Four identical gears pass the drive of a pool robot from its pinion to two wheels, and 160,000 are needed a year. Each turns on a fixed plastic post, 12 mm thick at its outer end and widening inward by 0.6° a side, between faces 12.9 mm apart. Depending on its place, it meshes at 35 mm with an 18-tooth pinion, at 34 mm with its twin, at 66 mm with a 49-tooth wheel or at 61 mm with a 44-tooth wheel, all of module 2 and 20°, with teeth that thin inward by 0.6° a flank; it reverses often, runs at 116 rpm in water with fine sand, and carries 167 N at each mesh in a jam.

All four centre distances give the same answer: 17 teeth. One mould therefore serves every place, which suits 160,000 pieces a year.

Acetal is chosen because it runs on a wet plastic post without grease, and it is injection moulded to finished teeth. The face is 12 mm wide, which leaves 0.9 mm of end play for sand to wash through. At 167 N the tooth root sees about 167 / (12 × 2 × 0.3) = 23 MPa on average. But all the teeth thin inward alike, so two in mesh touch first at their outer ends, with 2 × 12 × tan 0.6° = 0.25 mm between them at the inner ends. If the load fades to nothing there, the outer end sees twice the mean, 46 MPa; acetal yields at about 65 MPa.

The tooth roots have a radius of 0.5 mm, because in sharp corners acetal cracks under a load that reverses. The radius climbs 0.46 mm up the flanks, and the mating tips stay 0.5 mm off the roots, so they run clear of it.

The two mesh forces add up on the post: 334 N on 12 × 12 mm is 2.3 MPa. The bore has 0.3 mm of play and the same 0.6° taper as the post, so the two fit along their whole length; the teeth still load the outer end most, with up to 2 × 2.3 = 4.6 MPa there in a jam. Grooves from both faces leave a 2.5 mm web and a rim of about 2.5 mm under the teeth. Even walls shrink evenly and keep the gear round.

The part in FreeCAD (millimetres):

```python
"""Transfer gear. Z points outward along its post, and its inner face lies at z = 104."""

import math
import FreeCAD as App
import Part
from FreeCAD import Vector

WALL = 2.5  # of most mouldings
DRAFT = 1  # degrees
FIT_DRAFT = 0.6  # on teeth and ribs, and alike on a gear's bore and its post
SLOPE, FIT_SLOPE = math.tan(math.radians(DRAFT)), math.tan(math.radians(FIT_DRAFT))
PLAY = 0.3
MODULE, PRESSURE_ANGLE, BACKLASH = 2, 20, 0.3
GEAR_TEETH = 17
GEAR_WIDTH = 12
TOOTH_ROOT_R = 0.5  # a sharp corner would crack here; the mating tips just clear this radius
GEAR_POST_D = 12
TRACK_Y = 104


def cone(start_r, end_r, start, end):
    """A cone along Z, from one radius at start to another at end."""
    return Part.makeCone(start_r, end_r, abs(end - start), Vector(0, 0, start), Vector(0, 0, end - start))


def peg(d, start, end, slope=SLOPE):
    """A drafted post or core pin along Z, of diameter d at its small end."""
    return cone(d / 2 + slope * abs(end - start), d / 2, start, end)


def gear_outline(thinner, shorter):
    """Involute teeth, the first on X; the flanks stand back by thinner, tips and roots by shorter."""
    pitch = MODULE * GEAR_TEETH / 2
    base, root = pitch * math.cos(math.radians(PRESSURE_ANGLE)), pitch - 1.25 * MODULE - shorter
    tip = pitch + MODULE - shorter

    def involute(radius):
        angle = math.acos(min(base / radius, 1))
        return math.tan(angle) - angle

    def flank(radius, tooth, side):
        half = (math.pi * MODULE / 4 - BACKLASH / 4) / pitch + involute(pitch) - involute(radius) - thinner / radius
        angle = math.tau * tooth / GEAR_TEETH + side * half
        return Vector(radius * math.cos(angle), radius * math.sin(angle), 0)

    edges = []
    for k in range(GEAR_TEETH):
        edges += [
            Part.LineSegment(flank(root, k, -1), flank(base, k, -1)).toShape(),
            Part.Arc(flank(base, k, -1), flank(pitch, k, -1), flank(tip, k, -1)).toShape(),
            Part.LineSegment(flank(tip, k, -1), flank(tip, k, 1)).toShape(),
            Part.Arc(flank(tip, k, 1), flank(pitch, k, 1), flank(base, k, 1)).toShape(),
            Part.LineSegment(flank(base, k, 1), flank(root, k, 1)).toShape(),
            Part.LineSegment(flank(root, k, 1), flank(root, k + 1, -1)).toShape(),
        ]
    return Part.Wire(edges)


def toothed(start, end):
    """A drafted gear body, full size at end."""
    draft = FIT_SLOPE * abs(end - start)
    return Part.makeLoft([gear_outline(draft, draft).translated(Vector(0, 0, start)),
                          gear_outline(0, 0).translated(Vector(0, 0, end))], True, True)


def dish(inner, outer, start, end):
    """A drafted ring groove between two radii, from a face down to the web."""
    draft = 2 * SLOPE * abs(end - start)
    return cone(outer, outer - draft, start, end).cut(cone(inner, inner + draft, start, end))


start, end, rim = TRACK_Y, TRACK_Y + GEAR_WIDTH, MODULE * (GEAR_TEETH / 2 - 2.5)
middle, hub = (start + end) / 2, GEAR_POST_D / 2 + 2.3

gear = toothed(start, end)
along_teeth = [e for e in gear.Edges if e.Length > GEAR_WIDTH / 2]
gear = gear.makeFillet(TOOTH_ROOT_R, [e for e in along_teeth
                                      if math.hypot(e.CenterOfMass.x, e.CenterOfMass.y) < MODULE * (GEAR_TEETH / 2 - 1)])
gear = gear.cut(dish(hub, rim, start, middle - WALL / 2))
gear = gear.cut(dish(hub, rim, end, middle + WALL / 2))
gear = gear.cut(peg(GEAR_POST_D + PLAY, start, end, FIT_SLOPE))

result = gear
Part.show(result)
```
